This is the frame of a hand-cranked drum grater: it holds drum, food and suction gear. Datum: counter, foot centre, x forward.

- Drum axis: level along x, 144 mm up. Journal about 16 mm across, in the back wall; crank starts at x = -46.5. Tooth tips: radius 36.8 at x = -13.5, 39 at x = 48. They must not touch.
- Front ring: seats on the mouth's end at x = 63. Skirt bore 98.4 mm from x = 53; three ledges, top and sides, inner radius 48.3, 45 degree front flanks from x = 55.4. Its bottom tongue, radius 46.5, reaches back to x = 57. It turns 30 degrees shut, anticlockwise seen from the front, until its detent, inner radius 48.2 at the bottom, has clicked over a pip on the frame.
- Pusher: 61 × 57 mm, tapering 1 degree a side, centred at x = 15.5; cap lands at height 231.5. A groove up its back, 2.4 mm wide at the top and nearly 3 mm deep, then ends at height 194.5; it clears a guide rib in the chute.
- Pad: border top 4 mm up; locating ridge 100 × 104.6 mm. Its steel hook, open to the front and with its top 29.5 mm up, takes the lifting shaft's crank from behind.
- Lifting shaft: 5 mm, crosswise at x = -3, 22 mm up, throw 3.5 mm, pulled down with 290 N. Its lever swings 105 degrees between stops. The lever sits on the +y side, with a 14 mm pivot and two stop lugs, 5 mm wide and 3 mm deep.
- Pusher force 40 N, drum torque 2.2 N·m. Hot washing, food contact.
- 100,000 a year.

Everything here must stay in line, so I make chute, barrel, pedestal and foot as one injection moulding in food-grade ABS. It splits on the middle plane, with cores for the three openings.

- Walls are mostly 2 to 3 mm. The chute's grow from 2 mm at the rim to about 3 mm at the drum, for its core's draft.
- The back bearing is 17 mm long with 0.3 mm of play on the journal.
- The barrel's bore widens toward the mouth, so the core draws and water drains forward. That leaves the teeth 4 to 6 mm from the wall, so a saddle under the chute comes down to 1 mm from them and keeps food from passing.
- Two 3 mm hangers carry the shaft beside its crank. Each takes 145 N on 5 × 3 mm, about 10 MPa. One has an upright slot through which the crank enters.
- Only thin ties join the hangers to the front wall of foot and pedestal, to limit sink marks. They are 1 mm at their lower edge and grow with the draft to about 2.5 mm under the barrel. Up the pedestal that is about two thirds of the wall, so faint sink marks can still show there. The hangers grow likewise, to about 4.5 mm on the barrel's 3 mm wall, so the bore's floor can sink over them, under the drum.
- Three lugs at the mouth, with 45 degree back flanks, hold the ring.
- Recesses in the lever's boss form its stops.

CAD program (FreeCAD, mm):

```python
"""Body."""

import FreeCAD as App
import Part
from FreeCAD import Vector
from math import cos, degrees, radians, sin, tan

AXIS_Z = 144
WALL, DRAFT, PLAY = 2.5, 0.6, 0.2
PAD_L = 113
PAD_T = 4
STAND = [(-53.5, 0), (53.5, 0), (50, 22), (8, 35), (10.2, 130), (-22, 130), (-34, 37), (-48.5, 24.5)]
CORED_STAND = [*STAND[:3], (8.7, 35), (7.7, 130), *STAND[5:]]
FOOT_W, FOOT_R, SIDE_LEAN, EDGE_R, KNEE_R = 110, 10, 9.5, 4, 14
HANGER_X, HANGER_Y, HANGER_Z, HANGER_L, HANGER_T = -1.5, 16, 13.6, 13, 3  # two hangers carry the shaft beside its crank
TIE_T, RIB_DRAFT = 1, 0.5  # only these thin ties meet a wall that is seen
PAD_KEY_X = 10  # a cross tie keys the pad: turned round, its hook strikes the tie and cannot reach the crank
SHAFT_X, SHAFT_Z, SWING = -3, 22, 105
SHAFT_D = 5
THROW = 3.5
FLAT_Y = 48
BOSS_D, BOSS_Y, PIVOT_D, STOP_W, STOP_H, STOPS = 23, 57.5, 14, 5, 3, 2
BACK_X, BACK_R, BACK_DOME, NECK_X, NECK_R = -30, 42.5, 1.2, 53, 48.5
CHUTE_X, CHUTE_L, CHUTE_W, CHUTE_R, CHUTE_TOP, BLEND_R = 15.5, 66, 62, 4, 231.5, 1.5
CHUTE_WALL, CHUTE_DRAFT = 2, 1
GUIDE_RIB_H, GUIDE_RIB_TOP = 2.5, 50  # a rib in the chute lets the pusher down only the right way round
COMB_SLOTS, COMB_PITCH = 6, 9.5  # the saddle is cored out behind the chute
MOUTH_X, MOUTH_R, MOUTH_BORE_R, BEARING_D, BEARING_X, BEARING_PLAY = 63, 47.9, 45.4, 22, -45, 0.15
LUGS, LUG_X, LUG_T, LUG_ARC, LUG_R = (-90, 0, 90), 55.5, 3.5, 24, 49.1  # bayonet
DRUM_R = 38
TAPER, TEETH_GAP = 2, 1  # the drum widens toward its mouth, so that it empties itself
TOOTH_H = 1
EDGE_T = 0.1  # the hoods' tips are coined flat, to an edge of 21 degrees
RIM_X = 51
RIM_R = 41.6
RIB_T = 1.4
STUB_D = 16
SKIRT_R = 49.2
TWIST = 30
DETENT_D = 8
PIP_H = 0.7
LEDGE_H = 1
TONGUE_X, TONGUE_R, REBATE_ARC = 57, 46.5, 70  # the drain's floor is a tongue, which laps the joint in a rebate of the barrel
ARM_FRONT = -46.5
SLOPE = tan(radians(DRAFT))
CLEAR = TOOTH_H + EDGE_T + TEETH_GAP
LEDGE_R = SKIRT_R + 0.1 - LEDGE_H
X, Y, Z = Vector(1, 0, 0), Vector(0, 1, 0), Vector(0, 0, 1)
DRUM = App.Placement(Vector(0, 0, AXIS_Z), App.Rotation(Vector(0, 0, 1), Vector(0, -1, 0), Vector(1, 0, 0), "ZXY"))
SHAFT = App.Placement(Vector(SHAFT_X, 0, SHAFT_Z), App.Rotation(X, -90))
CHUTE = App.Placement(Vector(CHUTE_X, 0, CHUTE_TOP), App.Rotation())


def placed(part, location):
    """A copy of a part at a location."""
    copy = part.copy()
    copy.Placement = location * part.Placement
    return copy


def shift(x, y, z):
    """A move without a turn."""
    return App.Placement(Vector(x, y, z), App.Rotation())


def spin(angle):
    """A turn about z."""
    return App.Placement(Vector(), App.Rotation(Z, angle))


def corners(points, inset=0, z=0):
    """The corners of a profile at z, each a tip or the three points of an arc; an inset moves the sides of a counterclockwise one inward."""
    tips = [Vector(p[0], p[1], z) for p in points]
    found = []
    for i, point in enumerate(points):
        a = (tips[i] - tips[i - 1]).normalize()
        b = (tips[(i + 1) % len(tips)] - tips[i]).normalize()
        tip = tips[i] + Vector(-a.y - b.y, a.x + b.x, 0) * (inset / (1 + a.dot(b)))
        r = point[2] if len(point) > 2 else 0
        if r:
            r += -inset if a.cross(b).z > 0 else inset
            half = a.getAngle(b) / 2
            middle = tip + (b - a).normalize() * (r / cos(half) - r)
            found.append((tip - a * (r * tan(half)), middle, tip + b * (r * tan(half))))
        else:
            found.append((tip,))
    return found


def profile(points, inset=0, z=0):
    """A closed wire at z from points (x, y) or (x, y, corner radius)."""
    edges = []
    last = corners(points, inset, z)[-1]
    for corner in corners(points, inset, z):
        edges.append(Part.LineSegment(last[-1], corner[0]).toShape())
        if len(corner) == 3:
            edges.append(Part.Arc(*corner).toShape())
        last = corner
    return Part.Wire(edges)


def drafted(points, height, angle=DRAFT, inset=0):
    """A prism on the xy plane, drafted toward its far end: flat sides, and cones at the round corners."""
    far_inset = inset + abs(height) * tan(radians(angle))
    near, far = corners(points, inset), corners(points, far_inset, height)
    faces = [Part.Face(profile(points, inset)), Part.Face(profile(points, far_inset, height))]
    for i, corner in enumerate(near):
        a, b, c, d = near[i - 1][-1], corner[0], far[i][0], far[i - 1][-1]
        faces.append(Part.Face(Part.makePolygon([a, b, c, d, a])))
        if len(corner) == 3:
            arc = Part.Arc(*corner).toShape()
            turn = degrees(arc.LastParameter - arc.FirstParameter)
            faces.append(Part.LineSegment(b, c).toShape().revolve(arc.Curve.Center, arc.Curve.Axis, turn))
    return Part.Solid(Part.Shell(faces))


def turned(*outline, arc=360):
    """A solid of revolution about z, from points (radius, z) or (radius, z, corner radius)."""
    part = Part.Face(profile(outline)).rotated(Vector(), X, 90).revolve(Vector(), Z, arc)
    return part.rotated(Vector(), Z, -arc / 2) if arc < 360 else part


def pin(d, z0, z1, angle=DRAFT):
    """A round pin of diameter d at z0, drafted toward z1."""
    return turned((0, z0), (d / 2, z0), (d / 2 - abs(z1 - z0) * tan(radians(angle)), z1), (0, z1))


def block(length, width, corner, z0, z1, angle=DRAFT):
    """A round-cornered block of that size at z0, drafted toward z1."""
    x, y = length / 2, width / 2
    outline = [(-x, -y, corner), (x, -y, corner), (x, y, corner), (-x, y, corner)]
    return drafted(outline, z1 - z0, angle).translated(Vector(0, 0, z0))


def drum_r(x):
    """The inner radius of the drum at x."""
    return DRUM_R + (x - RIM_X) * tan(radians(TAPER))


def drum_room(over, x0, x1):
    """A cone that stands so far over the inside of the drum."""
    return turned((0, x0), (drum_r(x0) + over, x0), (drum_r(x1) + over, x1), (0, x1))


def flank_edges(part):
    """The edges of the leaning flank, from the lowest up."""
    planes = [face for face in part.Faces if isinstance(face.Surface, Part.Plane)]
    flank = min(planes, key=lambda face: face.CenterOfMass.y)
    return sorted(flank.Edges, key=lambda edge: edge.CenterOfMass.z)


def stand(inset=0):
    """Foot and pedestal as a solid; with an inset, the room inside them."""
    outline = CORED_STAND if inset else STAND
    side = [(*p, KNEE_R) if i in (3, 6) else p for i, p in enumerate(outline)]
    part = drafted(side, FOOT_W / 2 + 1, DRAFT, inset).rotated(Vector(), X, 90)
    # The flank leans inward
    y, lean = inset - FOOT_W / 2, tan(radians(SIDE_LEAN))
    section = [(y - 10 * lean, PAD_T - 10), (10, PAD_T - 10), (10, AXIS_Z), (y + (AXIS_Z - PAD_T) * lean, AXIS_Z)]
    section = Part.makePolygon([Vector(-FOOT_W, *p) for p in [*section, section[0]]])
    part = part.common(Part.Face(section).extrude(Vector(2 * FOOT_W, 0, 0)))
    part = part.makeFillet(FOOT_R - inset, flank_edges(part)[1:3])
    part = part.makeFillet(EDGE_R - inset, flank_edges(part)[-3:-1])
    return part.fuse(part.mirror(Vector(), Y))


def barrel():
    return placed(
        turned((0, BEARING_X), (BEARING_D / 2, BEARING_X), (BEARING_D / 2, BACK_X - BACK_DOME, 2), (BACK_R, BACK_X, 3),
               (NECK_R, NECK_X), (MOUTH_R, NECK_X), (MOUTH_R, MOUTH_X), (0, MOUTH_X)),
        DRUM,
    )


def body_outside():
    below = Part.makeBox(2 * FOOT_W, 2 * FOOT_W, 2 * PAD_T, Vector(-FOOT_W, -FOOT_W, -PAD_T))
    body = stand().cut(below).fuse(barrel())
    # Chute: its front and back fall away from the middle, for draft
    x, y = CHUTE_L / 2, CHUTE_W / 2
    chute = profile([(x, 0), (x - y * SLOPE, y, CHUTE_R), (y * SLOPE - x, y, CHUTE_R),
                     (-x, 0), (y * SLOPE - x, -y, CHUTE_R), (x - y * SLOPE, -y, CHUTE_R)])
    body = body.fuse(placed(Part.Face(chute).extrude(Vector(0, 0, AXIS_Z + 20 - CHUTE_TOP)), CHUTE))
    # Blends where chute and pedestal meet the barrel
    cones = [face for face in body.Faces if isinstance(face.Surface, Part.Cone) and face.Area > 2000]
    seams = [edge for cone in cones for edge in cone.Edges if not isinstance(edge.Curve, (Part.Circle, Part.Line))]
    body = body.makeFillet(BLEND_R, seams)
    # Bayonet lugs, the pip for the ring's detent, and the boss of the suction lever
    lug = turned((MOUTH_BORE_R, LUG_X), (LEDGE_R, LUG_X), (LUG_R, LUG_X + LUG_R - LEDGE_R), (LUG_R, LUG_X + LUG_T), (MOUTH_BORE_R, LUG_X + LUG_T), arc=90)
    lug_w = 2 * MOUTH_R * sin(radians(LUG_ARC / 2))
    lug = lug.common(Part.makeBox(3 * LUG_R, lug_w, 3 * MOUTH_X, Vector(-1.5 * LUG_R, -lug_w / 2, -1.5 * MOUTH_X)))
    body = body.fuse([placed(lug, DRUM * spin(side)) for side in LUGS])
    body = body.fuse(placed(pin(DETENT_D, NECK_X, LUG_X, 0), DRUM * shift(DETENT_D / 2 - MOUTH_R - PIP_H, 0, 0)))
    return body.fuse(placed(pin(BOSS_D, FLAT_Y - 2, BOSS_Y), SHAFT))


def foot_room():
    hanger = block(HANGER_L, HANGER_T, 0.5, HANGER_Z, AXIS_Z, -RIB_DRAFT)
    tie = block(PAD_L / 2, TIE_T, 0, HANGER_Z, AXIS_Z, -RIB_DRAFT)
    cross_tie = block(TIE_T, 2 * HANGER_Y, 0, HANGER_Z, AXIS_Z, -RIB_DRAFT)
    room = stand(WALL).cut(barrel())
    for y in (-HANGER_Y, HANGER_Y):
        room = room.cut(hanger.translated(Vector(SHAFT_X + HANGER_X, y, 0)))
        room = room.cut(tie.translated(Vector(SHAFT_X + PAD_L / 4, y, 0)))
    return room.cut(cross_tie.translated(Vector(PAD_KEY_X, 0, 0)))


def lap(back, arc=360):
    """The ring's tongue, or the barrel's rebate for it, from back to the mouth."""
    root, r = RIM_R + 1, TONGUE_R - (MOUTH_X - back) * SLOPE
    return turned((root, back), (r, back), (TONGUE_R, MOUTH_X), (root + 2, MOUTH_X), arc=arc)


def barrel_room():
    """The bore, with a saddle under the chute that brings the chute's walls down to the teeth."""
    back, front = BACK_X + 2, CHUTE_X + CHUTE_L / 2
    slot = block(2 * NECK_R, COMB_PITCH - RIB_T, 0, 0, back)
    core = pin(2 * (drum_r(front) + CLEAR - 0.1), front, back)
    slots = [
        core.common(placed(slot, shift(NECK_R, (i - (COMB_SLOTS - 1) / 2) * COMB_PITCH, 0)))
        for i in range(COMB_SLOTS)
    ]
    saddle = (
        block(3 * NECK_R, CHUTE_W - 1, 1, back, front)
        .translated(Vector(1.5 * NECK_R + 5, 0, 0))
        .cut(drum_room(CLEAR, back, front))
        .cut(slots)
    )
    room = (
        turned((0, back), (BACK_R - WALL - 0.5, back), (MOUTH_BORE_R - 0.15, NECK_X - 3), (MOUTH_BORE_R, MOUTH_X), (0, MOUTH_X))
        .cut(saddle)
        .fuse(placed(lap(TONGUE_X - PLAY, REBATE_ARC), spin(180 - TWIST / 2)))
        .fuse(pin(STUB_D + 2 * BEARING_PLAY + 2 * (back - ARM_FRONT) * SLOPE, back, BEARING_X))
    )
    return placed(room, DRUM)


def chute_room():
    less, bottom = 2 * CHUTE_WALL, AXIS_Z + 20 - CHUTE_TOP
    rib = block(2 * (1 + GUIDE_RIB_H), RIB_T, 0.3, AXIS_Z + GUIDE_RIB_TOP - CHUTE_TOP, bottom, -CHUTE_DRAFT)
    room = block(CHUTE_L - less, CHUTE_W - less, CHUTE_R - 1, 0, bottom, CHUTE_DRAFT)
    return placed(room.cut(rib.translated(Vector(CHUTE_WALL - CHUTE_L / 2, 0, 0))), CHUTE)


def shaft_room():
    """Bearings of the cranked shaft, and the sectors whose ends stop the lever."""
    room = pin(PIVOT_D + 2 * PLAY, BOSS_Y, FLAT_Y - 4)
    # The crank goes in upright through a slot in the hanger on the lever's side; the shaft bears on the slot's round end
    r = (SHAFT_D + PLAY) / 2
    slot = Part.Wire([
        Part.Arc(Vector(r, 0, 0), Vector(0, r, 0), Vector(-r, 0, 0)).toShape(),
        Part.LineSegment(Vector(-r, 0, 0), Vector(-r, -THROW, 0)).toShape(),
        Part.Arc(Vector(-r, -THROW, 0), Vector(0, -THROW - r, 0), Vector(r, -THROW, 0)).toShape(),
        Part.LineSegment(Vector(r, -THROW, 0), Vector(r, 0, 0)).toShape(),
    ])
    room = room.fuse(Part.Face(slot).extrude(Vector(0, 0, FLAT_Y)))
    room = room.fuse(pin(SHAFT_D + PLAY, 0, -HANGER_Y - HANGER_T, 0))
    sector = Part.makeBox(BOSS_D / 2 + 0.3, STOP_W, STOP_H, Vector(0, -STOP_W / 2, BOSS_Y - STOP_H))
    angles = [90 + 360 / STOPS * stop - SWING + SWING / 5 * i for stop in range(STOPS) for i in range(6)]
    room = room.fuse([placed(sector, spin(angle)) for angle in angles])
    return placed(room.removeSplitter(), SHAFT)


body = body_outside()
for room in (foot_room(), barrel_room(), chute_room(), shaft_room()):
    body = body.cut(room)

result = body.removeSplitter()
Part.show(result)
```
